Between the sliding jaw of a plate gripper and its sheet-metal finger sits this block, which passes out through a window in the gripper's housing. Measured from the jaw's outer face and the height of its guide rods, the jaw offers M4 threads at ±11 mm, 10 mm up, and a 3 mm dowel on the centre line, 0.5 mm up; the finger, 1.2 mm thick, must stand 7.5 mm out and be held by M4 screws at ±10.5 mm, 10 mm down, and M3 screws at ±16.5 mm level with the rods and on the centre line 15 mm down. The window is 48 mm wide, ends 17 mm up and is open below; the jaw travels 5.85 mm outward, toward a fixed bracket that stands 11.35 mm out and begins 14 mm up. The finger presses with about 11 N, 47 mm down; 600 a year.

Outward travel decides the shape. Fully open, only 11.35 − 5.85 = 5.5 mm is left in front of the bracket, yet the finger has to stand 7.5 mm out. So the block is 7.5 mm thick where the finger sits, and from 5.5 mm up it steps back to 5 mm, which passes with 0.5 mm to spare.

The step also gives the M4 screws to the jaw their seat. Their heads end 13.5 mm up, just under the bracket.

At 45 mm wide and 16 mm up, the block leaves 1.5 mm at each side of the window and 1 mm above. It reaches 19 mm down, so that all five finger screws find threads in it. The dowel sets its height; the two screws keep it from turning.

Eleven newtons at this lever is little for aluminium. I mill the block from 6061 flat stock, with the outline, the step and the threads made from the finger's side.

The model, in CadQuery:

```python
"""Finger holder. z = 0 is its face on the jaw and z runs outward; y is up, from the height of the guide rods."""

import cadquery as cq

HOLDER_W = 45
HOLDER_T = 7.5
HOLDER_STEP = 2.5
SLIP = 0.04

HOLDER_SCREWS = [(x, 10) for x in (-11, 11)]
FINGER_SCREWS = [(x, -10) for x in (-10.5, 10.5)]
LEVEL_SCREWS = [(-16.5, 0), (16.5, 0), (0, -15)]
HOLDER_DOWEL = (0, 0.5)

step = (
    cq.Workplane("XY", origin=(0, 5.5, HOLDER_T - HOLDER_STEP))
    .box(2 * HOLDER_W, 14.5, HOLDER_STEP, centered=(True, False, False))
)

result = (
    cq.Workplane("XY", origin=(0, -19, 0))
    .box(HOLDER_W, 35, HOLDER_T, centered=(True, False, False))
    .edges("|Z")
    .fillet(1)
    .cut(step)  # passes the wrist bracket when open
    .faces(">Z")
    .workplane(origin=(0, 0, HOLDER_T))
    .pushPoints(HOLDER_SCREWS)
    .hole(4.5)
    .pushPoints(FINGER_SCREWS)
    .hole(4)
    .pushPoints(LEVEL_SCREWS)
    .hole(3)
    .pushPoints([HOLDER_DOWEL])
    .hole(3 + SLIP)
    .edges(cq.selectors.NearestToPointSelector((*HOLDER_DOWEL, 0)))
    .chamfer(0.3)
)
```
